A strip closes the foam inside a glider wing just ahead of the aileron and carries the aileron's hinge lugs.

Datum: the hinge axis. Distances run along it from the aileron's inner end, heights are from the axis, in mm.
- The strip's rear face stands 4 ahead of the axis, parallel to it.
- Height between the skins there, less glue: from +1.3 to −9.4 at −9, narrowing evenly to +1.3 and −5.7 at 376.
- Three lugs, 1.5 thick, at 14, 187 and 360. Each has a tab from −3 to −0.2 in height that passes through and is bonded.
- The aileron is 375 long. Its bay runs 1.2 past each end.
- Air and control rod together pull with about 6 N, shared by the lugs.
- Up to 2.5 of depth is free in the foam.
- One in each wing, left and right: 300 a year.

Six newtons over three lugs is little, and the strip is glued to foam and to both skins along its length. A thin one is enough, so I laser-cut it from 1.5 mm birch plywood. With flat faces and straight edges, one part serves both wings when turned over.

It is 385 mm long, from −9 to 376. The inner end reaches 9 mm past the aileron into the foam. The height falls from 10.7 to 7.0 mm with the wing's taper, so both edges meet the skins' glue lines.

Each lug gets a closed slot, 1.8 mm wide and 3.1 mm high. The 0.3 mm of play lets all three lugs line up on the hinge wire before the glue sets. The weak spot is the strip of wood above each slot, only about 1.35 mm high, because the hinge lies close under the upper skin. The skin bonded to that edge supports it.

The part in CadQuery (millimetres):

```python
"""Rear spar, laid flat. x runs along the aileron's hinge from the aileron's inner end, and y is the height from the hinge axis.

z = 0 is the rear face in the left wing, 4 mm ahead of that axis; z points forward."""

import math
import cadquery as cq

ROOT_Y = 60
TIP_Y = 972
ROOT_CHORD, FRONT_SWEEP, BACK_SWEEP = 260, 0.29, 0.127  # sweeps in mm for each mm of span
ROOT_DEPTH, TIP_DEPTH = (16, 12), (7.2, 5.4)  # above and below the chord plane
WING_TAPER = 0.7
FLARE_FRONT, FLARE_BACK, FLARE_RUN = 3, 12, 35  # the edges curve out toward the fairing
WING_WALL = 0.48
BOND = 0.19
SLOT_PLAY = 0.3  # round a tab or pin that is lined up, then bonded, in a laser-cut or sintered seat
WING_INSIDE = WING_WALL + BOND
THIN_PLY = 1.5
LAMINATE = 1.5
AILERON_Y = (545, 915)
AILERON_SHARE = 0.75
AILERON_NOSE = 1.6
LUG_Y = (14, 187, 360)
REAR_SPAR_X = 4
LUG_TAB = (-3, -0.2)


def depth(s, taper):
    """Depth of an aerofoil at the share s of its chord; 1 at its crest."""
    crest = (2 + 3 * taper - math.sqrt((2 + 3 * taper) ** 2 - 16 * taper)) / (8 * taper)
    shape = lambda v: math.sqrt(max(v * (1 - v), 0)) * (1 - taper * v)
    return shape(s) / shape(crest)


def wing_row(y):
    """Leading edge, trailing edge and the depths above and below the chord plane at y."""
    out, flare = y - ROOT_Y, math.exp((ROOT_Y - y) / FLARE_RUN)
    return (-FRONT_SWEEP * out + FLARE_FRONT * flare, -ROOT_CHORD - BACK_SWEEP * out - FLARE_BACK * flare,
            *(a + (b - a) * out / (TIP_Y - ROOT_Y) for a, b in zip(ROOT_DEPTH, TIP_DEPTH)))


def wing_point(y, s, side=0):
    """The point at the share s of the chord: on the upper skin (1), the lower skin (-1) or the chord plane (0)."""
    front, back, above, below = wing_row(y)
    return cq.Vector(front + (back - front) * s, y, side * (above if side > 0 else below) * depth(s, WING_TAPER))


def skin_height(x, y, side, wall=0.0):
    """Height of the upper (1) or lower (-1) wing skin at x, y, or of a place that far inside it."""
    front, back, above, below = wing_row(y)
    high = lambda v: (above if side > 0 else below) * depth((v - front) / (back - front), WING_TAPER)
    return side * (high(x) - wall * math.hypot(1, high(x + 0.5) - high(x - 0.5)))


HINGE_ENDS = [wing_point(y, AILERON_SHARE, 1) - cq.Vector(0, 0, AILERON_NOSE) for y in AILERON_Y]
AILERON_LENGTH = round((HINGE_ENDS[1] - HINGE_ENDS[0]).Length)
REAR_SPAR_ENDS = -9, AILERON_LENGTH + 1
HINGE_LINE = (HINGE_ENDS[1] - HINGE_ENDS[0]).normalized()
HINGE_FORWARD = HINGE_LINE.cross(cq.Vector(0, 0, 1))
HINGE = cq.Plane(HINGE_ENDS[0], HINGE_FORWARD, HINGE_FORWARD.cross(HINGE_LINE))  # its y runs along the hinge


def hinge_height(x, y, side, wall=0.0):
    """skin_height in the aileron's hinge frame."""
    p = HINGE.toWorldCoords((x, y, 0))
    return skin_height(p.x, p.y, side, wall) - p.z


outline = [
    (REAR_SPAR_ENDS[end], hinge_height(REAR_SPAR_X, REAR_SPAR_ENDS[end], side, WING_INSIDE))
    for end, side in ((0, -1), (1, -1), (1, 1), (0, 1))
]

result = (
    cq.Workplane("XY")
    .polyline(outline)
    .close()
    .pushPoints([(y, sum(LUG_TAB) / 2) for y in LUG_Y])
    .rect(LAMINATE + SLOT_PLAY, LUG_TAB[1] - LUG_TAB[0] + SLOT_PLAY)
    .extrude(THIN_PLY)
)
```
